After each shot of an air nailer, a small piston on top of the driver's stem lifts the driver again. Please design that piston.

Take the stem's upper shoulder as z 0. Below it the stem is 12.6 mm in diameter; above it is an M10 x 1 thread, 13 mm long. The piston runs in a 19.5 mm bore, with air at 5 to 6.3 bar always below it and open air above. The air must press it up with at least 80 N. No air may leak up the thread.

At the stroke's end the bore's floor is at z -16, and a blank shot can carry the driver 10 mm further. The last 3 mm above the floor are only 19 mm wide. At the top of the stroke there is a roof at z 14.2, and from z 10.2 up the room is 18 mm across. The piston is screwed on from above, down a 54 mm bore; the sleeve that holds the 19.5 mm bore is slid down first, and leaves the piston's top 8 mm free. 4,000 a year.

The lift comes from the ring between bore and stem: 174 mm² x 0.5 MPa = 87 N at the lowest pressure. With so little force, drag matters, so the outer O-ring (16 x 1.8) is squeezed only 11%. An inner ring, 12.5 x 1.5, seals on the stem below the thread and closes the leak there.

That inner ring needs a skirt over the stem. The skirt is 5 mm long: after a 10 mm overrun it still clears the floor by 1 mm. Its outside is 17.5 mm, which enters the 19 mm end of the bore freely.

The top 6 mm is a hexagon, 15 mm across flats, that a socket reaches from above. Its corners measure 17.3 mm and fit the 18 mm room. The top stands at z 13.5, 0.7 mm under the roof.

It is turned from 7075-T6 bar, to keep the driver light, and hard anodised against wear.

The model, in CadQuery:

```python
"""Return piston. Its z = 0 is the skirt's lower end, 5 mm below the stem's shoulder."""

import math

import cadquery as cq

PLAY = 0.1
RETURN_BORE = 19.5
GLAND_D = 12.7
FLATS_H = 6
STEM_D = GLAND_D - PLAY
STEM_THREAD = (10, 1)
RETURN_H, RETURN_SKIRT, RETURN_NECK, RETURN_FLATS = 18.5, 5, 17.5, 15  # the skirt clears the bore's floor even after the 10 mm overrun
RETURN_SEAL = (16, 1.8, 16.3, 6.3, 2.4)
STEM_SEAL = (12.5, 1.5, 15, 1.5, 2)


def turned(profile):
    """A profile of (diameter, z) revolved about Z."""
    points = [(d / 2, z) for d, z in profile]
    return cq.Workplane("XZ").polyline(points).close().revolve(360, (0, 0, 0), (0, 1, 0))


def recess(d, root, start, width):
    """What a grooving tool takes between the diameter d and the root."""
    return turned([(d, start), (root, start), (root, start + width), (d, start + width)])


def groove(seal, d):
    return recess(d, *seal[2:])


RETURN_OUTSIDE = [(RETURN_NECK, 0), (RETURN_NECK, 4), (RETURN_BORE - PLAY, 4.7), (RETURN_BORE - PLAY, RETURN_H)]
RETURN_SOCKET = [(GLAND_D + 0.8, 0), (GLAND_D, 1), (GLAND_D, RETURN_SKIRT)]

# a hexagon, which a socket reaches from above
flats = (
    cq.Workplane("XY", origin=(0, 0, RETURN_H))
    .circle(RETURN_BORE)
    .polygon(6, RETURN_FLATS / math.cos(math.pi / 6))
    .extrude(-FLATS_H)
)

piston = (
    turned([*RETURN_OUTSIDE, (STEM_THREAD[0], RETURN_H), (STEM_THREAD[0], RETURN_SKIRT), *RETURN_SOCKET[::-1]])
    .cut(groove(RETURN_SEAL, RETURN_BORE))
    .cut(groove(STEM_SEAL, STEM_D))
    .cut(flats)
)

result = piston
```
